We need something to keep two battery packs from sliding about in a tracked robot. Each pack is 64 × 165 × 55 mm, weighs 1.3 kg and has its long bottom edges rounded 4 mm. Take the middle of the battery plate as datum, x across the packs. The packs stand at x = ±34.5 with their length along y, and sink 2 mm into a soft cushion. The cushion is glued to the plate and reaches under all of your part, which is glued to its top face.

Six 10 mm posts rise from the plate: four at x ±45, y ±93, and one each at (77, -45) and (-77, 45). A plate above already holds the packs down. On a 35 degree slope both packs together push sideways with about 15 N, and the robot shakes on rubble. Nothing may chafe the packs' wrapping. Two are needed a year.

The packs need a soft fence, not a box, because they are already held from above. I cut it by laser from 8 mm foam sheet: no tool, and no hard edge against the wrapping. With the packs sunk 2 mm and their edges rounded 4, the sheet still bears on 6 mm of straight side. Then 15 N on 165 × 6 mm is only 0.015 MPa.

An outer wall could not hold that push by its ends alone: 15 × 165 / 12 = 206 N mm on a section of 8 × 4² / 6 = 21 mm³ is about 10 MPa, and soft foam would bow out long before. So the whole underside must be glued to the cushion, walls included. The glue under one wall then sees 15 N on 165 × 4 mm, or 0.023 MPa in shear. The push lies 5 mm above it and pulls at the wall's inner foot with 15 × 5 / (165 × 4² / 6) = 0.17 MPa; light closed-cell foam tears at some 0.3 MPa or more.

Two pockets of exactly 64 × 165 leave a 5 mm strip between the packs. The outer walls are 4 mm, which makes the sheet 141 wide and keeps it 1.5 mm clear of the two side posts. The ends run out to 206 mm overall, so that they surround the four corner posts. Those holes are 9.6 mm for 10 mm posts: the foam grips them, and the posts locate the cradle.

CAD program (build123d, mm):

```python
"""Pack cradle. x and y are measured from the middle of the battery plate; z = 0 is the underside, on the cushion's top face."""

from build123d import *

POST_D = 10
PACK = (64, 165, 55)
PACK_X = 34.5
CRADLE_T = 8
CRADLE_WALL = 4
CRADLE_W = 2 * (PACK_X + CRADLE_WALL) + PACK[0]
POST_X = 45
POST_Y = 93
SUB = Mode.SUBTRACT


def grid(x, y):
    return [(i * x / 2, j * y / 2) for i in (-1, 1) for j in (-1, 1)]


def holes(d, points):
    """Round holes in the open sketch."""
    with Locations(*points):
        Circle(d / 2, mode=SUB)


with BuildPart() as cradle:
    with BuildSketch():
        Rectangle(CRADLE_W, 2 * (POST_Y + POST_D))
        with Locations((-PACK_X, 0), (PACK_X, 0)):
            Rectangle(*PACK[:2], mode=SUB)
        holes(POST_D - 0.4, grid(2 * POST_X, 2 * POST_Y))
    extrude(amount=CRADLE_T)

result = cradle.part
```
